In a toy quadcopter, of which 200,000 are built a year, a 5.4 mm plastic axle lies in two slots that open at the body's underside, and this part closes them so that the axle can turn 90 degrees by hand but not drop out. Take the centre of the body's 3.4 mm boss, which stands 1.5 mm proud of the underside and has a 1.36 mm pilot hole, as datum: the axle crosses 4.5 mm behind it with its centre 2 mm inside the underside, and the slots are 5.6 mm wide and lie 2.7 to 3.6 mm to each side, and only deeper than 3.3 mm do they reach in to 1.7 mm. Four 0.6 mm motor leads wind round the axle within 2.6 mm of the middle and must stay free; a spring pushes the axle outward with up to 18 N, and the craft's feet stand 14 mm below the underside.

Since the boss offers one pilot hole, one 1.7 mm washer-head screw holds the cap. A recess fits over the boss and locates it, and a pair of small ears 0.6 mm high enters each slot, so that it cannot turn about the screw.

It is injection-moulded in ABS, 7.2 mm wide and 2.4 mm thick. A cradle under each slot carries the axle with 0.05 mm of clearance, close to where the body holds it from the other side. Between the cradles the hollow grows to 3.5 mm radius, which leaves 0.8 mm round the axle for the 0.6 mm leads. That hollow would thin the floor to 0.9 mm, so a raised tongue 3.6 mm wide brings the middle to 3 mm and leaves 1.5 mm there. Beside the tongue, from 1.8 to 2.6 mm off the middle, the floor under the leads stays 0.9 mm. That holds: 9 N on each cradle, 1.3 mm from the tongue, bends 4 mm of this floor with 9 × 1.3 × 6 / (4 × 0.9²) = 22 MPa, about half of what ABS bears.

All hollows open toward the body, as a plain two-part mould needs. The widest one sets the cap's length: at the underside it reaches 2.87 mm behind the axle's centre. It would break through the rear face of a cap that ended at 2.8 mm, and leave a knife edge that moulds badly. So the cap ends 3.4 mm behind that centre, which leaves 0.5 mm of wall there.

The model, in CadQuery:

```python
"""Axle cap. Closes both slots; its ears enter them.

Z = 0 is the body's underside, with +Z into the body and +Y forward; the boss's centre is at X = 0, Y = -22.5."""

import math
import cadquery as cq

DRAFT = 1
PLAY = 0.1  # a side, in the tilt bearing
ROTOR_X, ROTOR_Y = 26, 27
ARC_R = 22.3  # taken from ROTOR_X, it gives the body's half width at the axle
TAIL_X = ROTOR_X - ARC_R
AXLE_D = 5.4
AXLE_Z = 2
LANE_X1 = 2.6
CAP_SCREW_Y, CAP_BOSS_D, CAP_SPIGOT_H = -22.5, 3.4, 1.5
CAP_SCREW_D = 1.7
CAP_W, CAP_T, CAP_Y = 7.2, 2.4, -30.4  # the rear end leaves 0.5 of wall behind the leads' hollow
CAP_CROWN_D, CAP_TONGUE_W, CAP_H = 5.4, 3.6, 3
EAR_H, CRADLE_PLAY = 0.6, 0.05
LEAD_D = 0.6


def lean(height, angle=DRAFT):
    return height * math.tan(math.radians(angle))


def panel(x0, x1, y0, y1, corner):
    """A level rectangle with rounded corners."""
    return (
        cq.Sketch()
        .push([((x0 + x1) / 2, (y0 + y1) / 2)])
        .rect(abs(x1 - x0), abs(y1 - y0))
        .reset()
        .vertices()
        .fillet(corner)
        .reset()
    )


def cone(r0, z0, r1, z1):
    return (
        cq.Workplane("XZ")
        .polyline([(0, z0), (r0, z0), (r1, z1), (0, z1)])
        .close()
        .revolve(360, (0, 0, 0), (0, 1, 0))
    )


def cap_hollow():
    """The cap's two cradles, the room between them in which the leads wind round the axle, and the seat of spigot and screw."""
    r = AXLE_D / 2
    hollow = cq.Workplane("XY")
    for radius, half in ((r + CRADLE_PLAY, TAIL_X), (r + LEAD_D + 0.2, LANE_X1)):
        hollow = hollow.union(
            cq.Workplane("YZ").center(-ROTOR_Y, AXLE_Z).circle(radius).extrude(half, both=True)
        )
    spigot = cone(CAP_BOSS_D / 2, -CAP_SPIGOT_H, CAP_BOSS_D / 2 + lean(CAP_SPIGOT_H, 3), 0)
    screw = cq.Workplane("XY").circle(CAP_SCREW_D / 2 + 0.1).extrude(CAP_H, both=True)
    return hollow.union(spigot.union(screw).translate((0, CAP_SCREW_Y, 0)))


r = AXLE_D / 2
cap = cq.Workplane("XY")
for round_d, width, rear, corner, height in (
    (CAP_W - 0.2, CAP_W, CAP_Y, 0.6, CAP_T),
    (CAP_CROWN_D, CAP_TONGUE_W, CAP_Y + 0.6, 1.2, CAP_H),
):
    boss = cq.Workplane("XY").center(0, CAP_SCREW_Y).circle(round_d / 2).extrude(-height, taper=DRAFT)
    plate = (
        cq.Workplane("XY")
        .placeSketch(panel(-width / 2, width / 2, rear, CAP_SCREW_Y + 1, corner))
        .extrude(-height, taper=DRAFT)
    )
    cap = cap.union(boss.union(plate))
for side in (1, -1):
    ear = panel(
        side * LANE_X1, side * CAP_W / 2, -ROTOR_Y - r + 0.5 * PLAY, -ROTOR_Y + r - 0.5 * PLAY, 0.3
    )
    cap = cap.union(cq.Workplane("XY").placeSketch(ear).extrude(EAR_H))

result = cap.cut(cap_hollow())
```
